Design the front of a tilting camera pod on a robot's head. It holds two cameras in line and closes the pod. Datum: the tilt axis at the pod's middle; x right, y ahead, z up, in mm.

- The pod ends at y = 50 in a rounded rectangle, x ±47.5, z −40 to 57, wall 2.2. It has a screw hole in each side at y = 44, z = 0, for 2.9 tapping screws.
- Two cameras, 32 across, on axes x = ±20.5, z = 9. Each has a 36 shoulder from y = 70 to 73.6 and ends at y = 79.5.
- Their common plate has its front at y = 44, with two holes for 2.9 tapping screws at x = 0, z = 35 and −14.
- Two 5 mm lamps at x = ±6, z = −27.
- Cameras weigh 130 g together.
- Disinfectant mist and wiping.
- 120 a year.

A curved shell with posts, tongues and recesses would need a mould with side actions. At 120 a year I print it in nylon powder, then tumble and paint it so that it wipes clean.

The sides continue the pod's 2.2 mm wall and swell slightly to 96 mm before rounding into the front. The front wall is 6 mm thick, from y = 74 to 80, so the cameras' shoulders stop just behind it and their ends lie 0.5 mm inside the face. The camera holes are 32.4 mm. A recess 1.5 mm deep surrounds the lenses, and another the lamps.

Two 8 mm posts run back to y = 44 and carry the camera plate. They stand on the centre line, between the cameras, so both cameras come out together on two screws.

At each side a 5.7 mm thick tongue reaches into the pod and takes its tapping screw. The face therefore pulls straight off forward, with no screw showing in front. But the pod's wall curves in toward the tongues' lower edges, and would clear tongues 6 mm thick by only 0.1 mm, which printing and paint can use up. So their outer faces lie 0.3 mm further in, which leaves them 0.4 mm clear.

The fits alone wouldn't keep the mist out: 0.2 mm is open round each camera and 0.1 mm round each lamp, the shoulders stop 0.4 mm short of the front wall, and the face only butts against the pod. So a 1 mm bead of neutral-cure silicone goes round the pod's rim at assembly, and from the front round each camera and lamp, on the floor of the recesses, where a blade reaches it. It is cut when the cameras or the face come off, and laid anew.

The part in build123d (millimetres):

```python
"""Pod face."""

import math
from build123d import *

PILOT = {2.9: 2.3, 3.5: 2.8}  # holes for tapping screws in plastics
POD = [(-25, 42, -26, 53, 2.6), (-18, 45.5, -33, 55, 2.65), (-5, 47, -38, 56.5, 2.75), (8, 47.5, -39.5, 57, 2.85), (22, 47.5, -40, 57, 2.9), (36, 47.5, -40, 57, 2.95), (50, 47.5, -40, 57, 3)]
FACE = [POD[-1], (62, 48, -42, 57.5, 3.1), (73, 47.5, -42, 57, 3.1), (78, 45.5, -40, 55, 3.1), (80, 42.5, -37, 52, 3.1)]
POD_WALL, LENS_X, LENS_Z, LENS_D, LAMP_Z, CAMERA_BACK = 2.2, 20.5, 9, 32, -27, 44
POD_FRONT = FACE[-1][0]
CAMERA_SCREWS = [(0, 35), (0, -14)]
HUNG = (Align.CENTER, Align.CENTER, Align.MAX)


def polar(r, angle):
    return r * math.cos(math.radians(angle)), r * math.sin(math.radians(angle))


def holes(plane, spots, d, depth):
    """Holes that go down from a plane."""
    with Locations(plane), Locations(*spots):
        Cylinder(d / 2, depth, align=HUNG, mode=Mode.SUBTRACT)


def front(y, way=1):
    """A plane that faces along y, with z up."""
    return Plane((0, y, 0), (-way, 0, 0), (0, way, 0))


def oval(half, low, high, n_low, n_high, count=40):
    """Points round a section that is half wide and runs from low to high; n is 2 for an ellipse and more for a fuller one."""
    points = []
    for k in range(count):
        c, s = polar(1, 360 * k / count)
        n, reach = (n_high, high) if s > 0 else (n_low, -low)
        r = (abs(c) ** n + abs(s) ** n) ** (-1 / n)
        points.append((half * r * c, reach * r * s))
    return points


def ring(points):
    return Wire([Edge.make_spline(points, periodic=True, parameters=list(range(len(points) + 1)))])


def pod_body(rows, inset=0):
    rings = []
    for y, half, low, high, n in rows:
        points = [Vector(x, y, (low + high) / 2 + z) for x, z in oval(half - inset, (low - high) / 2 + inset, (high - low) / 2 - inset, n, n)]
        rings.append(ring(points))
    return Solid.make_loft(rings)


back = FACE[0][0]
with BuildPart() as face:
    add(pod_body(FACE))
    add(pod_body(FACE, POD_WALL).split(front(POD_FRONT - 6, -1)), mode=Mode.SUBTRACT)
    for s in (-1, 1):  # tongues for the two screws, clear of the pod's wall where it curves in
        with Locations((s * (POD[-1][1] - POD_WALL - 3.65), back - 3, 0)):
            Box(5.7, 16, 10)
        with Locations((s * (POD[-1][1] - 4.3), back + 3.5, 0)):
            Box(6, 7, 10)
        holes(Plane((s * POD[-1][1], back - 6, 0), z_dir=(s, 0, 0)), [(0, 0)], PILOT[2.9], 12)
    with BuildSketch(front(POD_FRONT - 6, -1)):
        with Locations(*CAMERA_SCREWS):
            Circle(4)
    extrude(amount=POD_FRONT - 6 - CAMERA_BACK)
    holes(front(CAMERA_BACK, -1), CAMERA_SCREWS, PILOT[2.9], 11)
    with BuildSketch(front(POD_FRONT)):  # recesses; cameras and lamps are sealed on their floors
        with Locations((-LENS_X, LENS_Z), (LENS_X, LENS_Z)):
            Circle(LENS_D / 2 + 3.5)
        with Locations((0, LENS_Z)):
            Rectangle(2 * LENS_X, 27)
        with Locations((0, LAMP_Z)):
            SlotOverall(29, 14)
    extrude(amount=-1.5, mode=Mode.SUBTRACT)
    holes(front(POD_FRONT), [(-LENS_X, LENS_Z), (LENS_X, LENS_Z)], LENS_D + 0.4, 6)
    holes(front(POD_FRONT), [(-6, LAMP_Z), (6, LAMP_Z)], 5.2, 6)

result = face.part
```
